- A carrying handle for a small grill, hooked by one finger. It hangs beside the bowl and is swung up to lift.
- It runs through an eye with a 6 mm bore, 7.5 mm wide, bent from 2.5 mm metal. The eye is curled shut round the finished handle.
- Datum: the centre of that bore, 5.5 mm off the bowl's wall. The wall runs straight for 50 mm below it, leaning inward 4.3 degrees going down.
- Above the datum the bowl ends in a rolled rim, 5.4 mm thick, its centre 18 mm up and 2 mm further out. The raised handle leans on it.
- Pull: 100 N upward, with the handle turned any way round in its eye.
- It must not come out of the eye.
- Heat from a charcoal fire, and washing.
- 40,000 a year.

A plain ring works whichever way it has turned in the eye. I bend it from 5 mm S355 rod in two half turns, 42 mm outside, then tumble and paint it. Raised, its 32 mm hole leaves about 12 mm of height above the rim, tight for one finger. At rest the ring hangs 39.5 mm below the eye's centre, within the straight part of the wall.

The ends are left unwelded with a gap of 0.3 mm. The eye's metal is 2.5 mm thick, so it can't slip through. The worst case has the gap at one side, with the other half carrying everything: 100 × 18.5 / 12.3 = 151 MPa, plus 5 MPa of direct pull, against a yield of 355.

Rod of 6 mm would not go through the 6 mm bore: across the eye's width the ring's curve alone needs 0.4 mm of play.

The part in FreeCAD (millimetres):

```python
"""Handle ring, hanging at rest. Origin: the ring's centre, 18.5 mm below the centre of the eye's bore; z is up."""

import FreeCAD as App
import Part
from FreeCAD import Vector

RING_D, ROD_D, RING_GAP = 42, 5, 1  # a split ring; its gap, in degrees, is too narrow to pass the eye
RING_R = (RING_D - ROD_D) / 2

X_AXIS = Vector(1, 0, 0)

rod = Part.makeCircle(ROD_D / 2, Vector(0, 0, RING_R), Vector(0, -1, 0))
section = Part.Face(Part.Wire([rod]))
section.rotate(Vector(0, 0, 0), X_AXIS, RING_GAP / 2)
ring = section.revolve(Vector(0, 0, 0), X_AXIS, 360 - RING_GAP)

result = ring
Part.show(result)
```
